Each wheel of a small robot is driven through a sliding-disc (Oldham) coupling, so that the gearbox carries no wheel load. This part is the coupling's gearbox half. 180 are needed a year.

Positions run along the shaft, outwards from the hull's outer face.

- Gearbox face at −15. Its 8 mm shaft ends at +5 and has a flat 3 mm from the axis over the last 15 mm.
- The coupling's brass disc is 15 mm across. Its near face is at 2.3, with a slot 4 mm wide and 3 mm deep right across it and an 8.6 mm bore.
- Screw heads on the gearbox reach −9. Beyond 2.5 the part turns inside a 24 mm bore.
- Torque: 1 N m steady, 2 N m at stall, both ways.
- The disc slides in its slot at every turn, at up to 130 rpm.
- It must come off the shaft with a hexagon key.

The part is a collar on the shaft with a tongue across its end. I turn it from 6061-T6 bar, 15 mm across to match the disc and 12 mm long, and mill two flats that leave the tongue. The tongue rubs on brass at every turn, so its wear is to be tested.

The tongue is 3.95 mm wide in the 4 mm slot and 3 mm high, and 2.7 mm of it engages. The bore splits it into two lugs. At stall each carries 2,000 / (2 × 5.9) = 170 N on about 8.6 mm², or 20 MPa.

The bore is 8.04 mm, a close slip fit, with a 0.4 mm lead. An M4 set screw bears on the shaft's flat. It sits midway along the plain collar, at right angles to the tongue, so its thread does not weaken the lugs.

The outer end lies flush with the shaft's end, and the inner end at −7 clears the gearbox screws by 2 mm.

CAD program (FreeCAD, mm):

```python
"""Drive dog."""

import FreeCAD as App
import Part
from FreeCAD import Vector

GEARBOX_Z = -15
MOTOR_SHAFT = 8
MOTOR_SHAFT_L = 20
SEAT_LEAD = 0.4
COUPLING_D = 15
DOG_L = 12
LUG_W = 4
LUG_H = 3
DOG_END = GEARBOX_Z + MOTOR_SHAFT_L  # the dog is set flush with the shaft's end
SET_SCREW_Z = DOG_END - (DOG_L + LUG_H) / 2
SLIP = 0.05
SOCKET_PLAY = 0.04
UP = Vector(0, 0, 1)
LEFT = Vector(1, 0, 0)


def cut_lugs(z, turn):
    """Two flats leave a strip across an end face."""
    flats = Part.makeCylinder(COUPLING_D, LUG_H, Vector(0, 0, z))
    width = LUG_W - SLIP
    strip = Part.makeBox(2 * COUPLING_D, width, LUG_H, Vector(-COUPLING_D, -width / 2, z))
    strip.rotate(Vector(0, 0, 0), UP, turn)
    return flats.cut(strip)


bottom = Vector(0, 0, DOG_END - DOG_L)
dog = Part.makeCylinder(COUPLING_D / 2, DOG_L, bottom)
dog = dog.cut(cut_lugs(DOG_END - LUG_H, 90))

seat_r = MOTOR_SHAFT / 2 + SEAT_LEAD
dog = dog.cut(Part.makeCylinder((MOTOR_SHAFT + SOCKET_PLAY) / 2, DOG_L, bottom))
dog = dog.cut(Part.makeCone(seat_r, 0, seat_r, bottom))  # 90 degree countersink

dog = dog.cut(Part.makeCylinder(4 / 2, COUPLING_D, Vector(0, 0, SET_SCREW_Z), LEFT))  # M4

result = dog.removeSplitter()
Part.show(result)
```
